A servomotor drives the shoulder reducer of a large robot through this part. All distances run from the motor's face.

- Motor shaft: 32 mm k6, from a shoulder at 5 to its end at 58, with a key 10 wide between 15 and 55. The motor's bearings must not be loaded by fitting the part.
- Three planet gears: module 1.5, 81 teeth, 20°, between 185 and 197, on a radius of 74.25.
- On the way there: a hole of 52 mm up to 71, then one of 34 mm. The part must come out through both with the motor.
- A wall stands at 215.
- Torque is 36 N m held and 75 N m at the peak, both ways, at up to 4,600 rpm, in oil.
- Needed: 500 a year.

Planets of 81 teeth on 74.25 mm leave a sun of 18 teeth. Its tip is 30 mm across, so it passes the 34 mm hole. Teeth that small want a hard skin, so it is 16MnCr5: turned, hobbed and case-hardened, with the bore ground true to the teeth.

A press fit would push on the motor's bearings. The bore is therefore 32.03 mm and slides on up to the shaft's shoulder. The key takes the torque: 75 / 0.016 = 4.7 kN, or about 52 MPa on its flank. An M6 set screw through the 48 mm hub holds it endwise.

The keyway ends at 56, and in a plain blind bore the slotting tool would have no room to run out. The bore therefore has a turned recess of 41 mm from 56 to its floor at 61. That clears the keyway's corners, which lie on 39.9 mm, and leaves 3.5 mm of hub round it.

If that screw let go, the shaft could creep forward, but only by 2.2 mm: there the cone at the hub's end meets the rim of the 34 mm hole. The full teeth run from 182 to 211, 4 mm from the wall, so all 12 mm of the planets would stay in mesh.

The stem is 22 mm, just under the tooth roots, so that the hob runs out freely. It sees 36 MPa in torsion at the peak.

CAD program (FreeCAD, mm):

```python
"""A2 sun shaft. z = 0 is the reducer's face; the motor's face, from which the brief measures, is at z = -45."""

import math

import FreeCAD as App
import Part
from FreeCAD import Vector

LEAD_IN = 0.5  # chamfer on seats and shaft ends
SLIP = 0.03
KEY_DEPTH = 3.3  # DIN 6885, in hub


def polar(r, angle):
    return r * math.cos(math.radians(angle)), r * math.sin(math.radians(angle))


def tooth_gaps(m, z, start, end):
    """The room round involute teeth (20 degrees), one of them on +x."""
    pitch, base, tip, root = m * z / 2, m * z / 2 * math.cos(math.radians(20)), tip_r(m, z), m * (z / 2 - 1.25)

    def involute(r):
        return math.sqrt(max((r / base) ** 2 - 1, 0)) - math.acos(min(base / r, 1))

    def half(r):
        return math.degrees((math.pi * m / 2 - backlash(m)) / (2 * pitch) + involute(pitch) - involute(r))

    def at(r, way, a):
        return Vector(*polar(r, a + way * half(r)), start)

    low, middle, edges = base, (base + tip) / 2, []  # the flanks are radial below the base circle
    for k in range(z):
        a = 360 * k / z
        edges += [
            Part.LineSegment(at(root, -1, a), at(low, -1, a)).toShape(),
            Part.Arc(at(low, -1, a), at(middle, -1, a), at(tip, -1, a)).toShape(),
            Part.LineSegment(at(tip, -1, a), at(tip, 1, a)).toShape(),
            Part.Arc(at(tip, 1, a), at(middle, 1, a), at(low, 1, a)).toShape(),
            Part.LineSegment(at(low, 1, a), at(root, 1, a)).toShape(),
            Part.LineSegment(at(root, 1, a), at(root, -1, a + 360 / z)).toShape(),
        ]
    teeth = Part.Face(Part.Wire(edges)).extrude(Vector(0, 0, end - start))
    rim = Part.makeCylinder(tip + 1, end - start, Vector(0, 0, start))
    return rim.cut(teeth)


def backlash(module):
    return round(0.02 * module, 2)


def tip_r(module, teeth):
    return module * (teeth / 2 + 1)


MOTOR_SHAFT, MOTOR_KEY = 32, 10  # diameter, width
SHAFT_SHOULDER = 5  # where a motor's shaft end begins, from the flange
SUN_MODULE, SUN_TEETH, SUN_START, SUN_END = 1.5, 18, 137, 166
SUN_HUB = 24
CHEEK_FACE = 2
CHEEK_SEAT = 47
SHAFT_FIT = (MOTOR_SHAFT + SLIP) / 2  # slides onto the motor's 32 k6 shaft, up to its shoulder; the key drives it and the set screw keeps it there
SET_SCREW_D, SET_SCREW_DEPTH, SET_SCREW_Z = 6, 11, 22  # z from the motor's face
SUN_MOUTH, SUN_KEYWAY, SUN_BORE = SHAFT_SHOULDER, 56, 61  # from the motor's face
SUN_RECESS = 20.5  # radius of the bore's end, where the slotting tool runs out; the keyway's corners lie at 19.94
TURNED_OVER = 0.5  # blank's radius over the tips of the teeth, cut away with the gaps


def sun_profile(z):
    """The rim of the 34 mm hole would stop the hub, and so keep the teeth in mesh, if the set screw let go."""
    bore, tip = SHAFT_FIT, tip_r(SUN_MODULE, SUN_TEETH)
    stem = math.floor(tip - 2.25 * SUN_MODULE - 0.4)
    blank = tip + TURNED_OVER
    flare_end = SUN_START + TURNED_OVER * 10 / (tip - stem)  # the cone reaches the tips at SUN_START
    return [
        (0, z + SUN_BORE),
        (SUN_RECESS, z + SUN_BORE),
        (SUN_RECESS, z + SUN_KEYWAY),
        (bore, z + SUN_KEYWAY),
        (bore, z + SUN_MOUTH + LEAD_IN),
        (bore + LEAD_IN, z + SUN_MOUTH),
        (SUN_HUB - LEAD_IN, z + SUN_MOUTH),
        (SUN_HUB, z + SUN_MOUTH + LEAD_IN),
        (SUN_HUB, z + SUN_BORE + 5),
        (stem + 3, z + SUN_BORE + 9),
        (stem, z + SUN_BORE + 14),
        (stem, SUN_START - 10),
        (blank, flare_end),
        (blank, SUN_END),
        (0, SUN_END),
    ]


motor_face = CHEEK_FACE - CHEEK_SEAT
profile = [Vector(r, 0, z) for r, z in sun_profile(motor_face)]
piece = Part.Face(Part.makePolygon(profile + profile[:1])).revolve(Vector(0, 0, 0), Vector(0, 0, 1), 360)

gear = tooth_gaps(SUN_MODULE, SUN_TEETH, SUN_START - 10, SUN_END)
slot = Part.makeBox(
    MOTOR_SHAFT / 2 + KEY_DEPTH,
    MOTOR_KEY,
    SUN_KEYWAY - SUN_MOUTH,
    Vector(0, -MOTOR_KEY / 2, motor_face + SUN_MOUTH),
)
set_screw = Part.makeCylinder(
    SET_SCREW_D / 2,
    SET_SCREW_DEPTH + 0.1,
    Vector(0, SUN_HUB + 0.1, motor_face + SET_SCREW_Z),
    Vector(0, -1, 0),
)

result = piece.cut(gear).cut(slot).cut(set_screw)
Part.show(result)
```
